An arm pivot shaft of 50 mm needs an outer bearing inside a column, beyond the chain wheel, and this part holds it. From the pivot's axis, four mild steel distance tubes, 20 mm over a 12 mm bore and 94 mm long, with M10 bolts support it 120 mm in front at 70 mm above and below, and 50 mm behind at 100 mm above and below. The flanged bearing has M14 bolts on a 111 mm square; 6 mm dowels sit 63 mm above and below. Two stop blocks share the rear M10 bolts and add one M10 screw each, 58 mm behind, 77 mm above and below. Two M12 limit switches look out 18 mm behind, 82 mm above and below. The column's opening runs from 190 mm in front to 76 behind, and from 119 mm below to 118 above. If the control fails, the bearing takes 15 kN while the shaft's stop lever hits a block with 10 kN the other way, 100 mm above or below the axis. 40 a year.

The bearing and the tubes sit on one flat face and the blocks on the other, so a single plate does the job. I cut it from S235, 15 mm thick. The M14 bearing bolts then get just over one diameter of thread, and the M10 block screws and M12 switches are tapped into the same plate, with no nuts to reach behind it.

The outline follows the bolts. It is 230 mm high at the rear, where the blocks take the blow, and tapers to 180 mm at the front edge, 20 mm beyond the front bolts. The rear edge stands 74 mm behind the axis, 2 mm inside the column's opening, so the plate still goes in from outside. The centre hole is 66 mm and clears the shaft by 8 mm. Block and bearing pull against each other within the plate, but 100 mm apart. So the four M10 bolts get the difference of about 5 kN and also a twist of 10 kN x 100 mm = 1 kN m, and the worst takes about 3.3 kN sideways. That bends its 94 mm tube with 155 N m, or 230 MPa, on top of 130 MPa from a bolt tightened to 27 kN. Mild steel yields at 235 MPa, so the tubes must be made of C45, quenched and tempered to at least 430 MPa, before the plate goes into use.

The part in FreeCAD (millimetres):

```python
"""Left bridge, lying flat: the pivot's axis is Z, X points to the rear and Y up."""

import math
import FreeCAD as App
import Part
from FreeCAD import Vector

LEFT, RIGHT = -1, 1
SIDES = (LEFT, RIGHT)
CLEAR = {4: 4.5, 5: 5.5, 6: 6.6, 8: 9, 10: 11, 12: 13.5, 14: 16}


def polar(radius, angle, about=(0, 0)):
    return (about[0] + radius * math.cos(math.radians(angle)), about[1] + radius * math.sin(math.radians(angle)))


SWING, OVERRUN = (-4, 178), 1  # limit switches and buffers are met so far beyond the range
BEARING_PIN = (6, 30)
BEARING_PINS = 126
UCF210 = (50, 143, 143, 111, 16, 18, 40, 54.6, 62.5, 8, 46)
PIVOT_D = 50
PLATE_T = 15
BRIDGE_HALF = 115
BRIDGE_Y = {LEFT: (-140, 74), RIGHT: (-140, 145)}
SPACERS = [(-120, -70), (-120, 70), (50, -100), (50, 100)]
STOP_LEVER_W = 30
LEVER_SWEEP = (SWING[1] - SWING[0]) / 2 + OVERRUN
BLOCK_BOLTS = [SPACERS[-1], (58, 77)]
SWITCH_R = 84
SWITCH_ANGLES = [180 + k * (LEVER_SWEEP + math.degrees(math.asin(STOP_LEVER_W / 2 / SWITCH_R))) for k in SIDES]  # under the lever's leading edge
TORQUE_BOLTS = [(125, -45), (125, 45)]


def outline(points):
    """A flat outline through points."""
    corners = [Vector(x, y, 0) for x, y in points]
    return Part.Face(Part.makePolygon(corners + corners[:1]))


def through(points, d, t):
    """Holes through a flat piece that lies on z = 0."""
    return [Part.makeCylinder(d / 2, t + 2, Vector(x, y, -1)) for x, y in points]


def square(spacing):
    return [(x * spacing / 2, y * spacing / 2) for x in SIDES for y in SIDES]


def pivot_pins(z=0):
    return [(0, z + k * BEARING_PINS / 2) for k in SIDES]


side = LEFT

front, rear = BRIDGE_Y[side]
plate = outline([(front, -90), (-30, -BRIDGE_HALF), (rear, -BRIDGE_HALF), (rear, BRIDGE_HALF), (-30, BRIDGE_HALF), (front, 90)]).extrude(Vector(0, 0, PLATE_T))
plate = plate.makeFillet(15, [e for e in plate.Edges if abs(e.CenterOfMass.z - PLATE_T / 2) < 0.01])

holes = through([(0, 0)], PIVOT_D + 16, PLATE_T)
holes += through(square(UCF210[3]), 14, PLATE_T)
holes += through(SPACERS, CLEAR[10], PLATE_T)
holes += through(pivot_pins(), BEARING_PIN[0], PLATE_T)
holes += through([(BLOCK_BOLTS[1][0], k * BLOCK_BOLTS[1][1]) for k in SIDES], 10, PLATE_T)
if side == LEFT:
    holes += through([polar(SWITCH_R, a) for a in SWITCH_ANGLES], 12, PLATE_T)
else:
    holes += through(TORQUE_BOLTS, 10, PLATE_T)

result = plate.cut(holes)
Part.show(result)
```
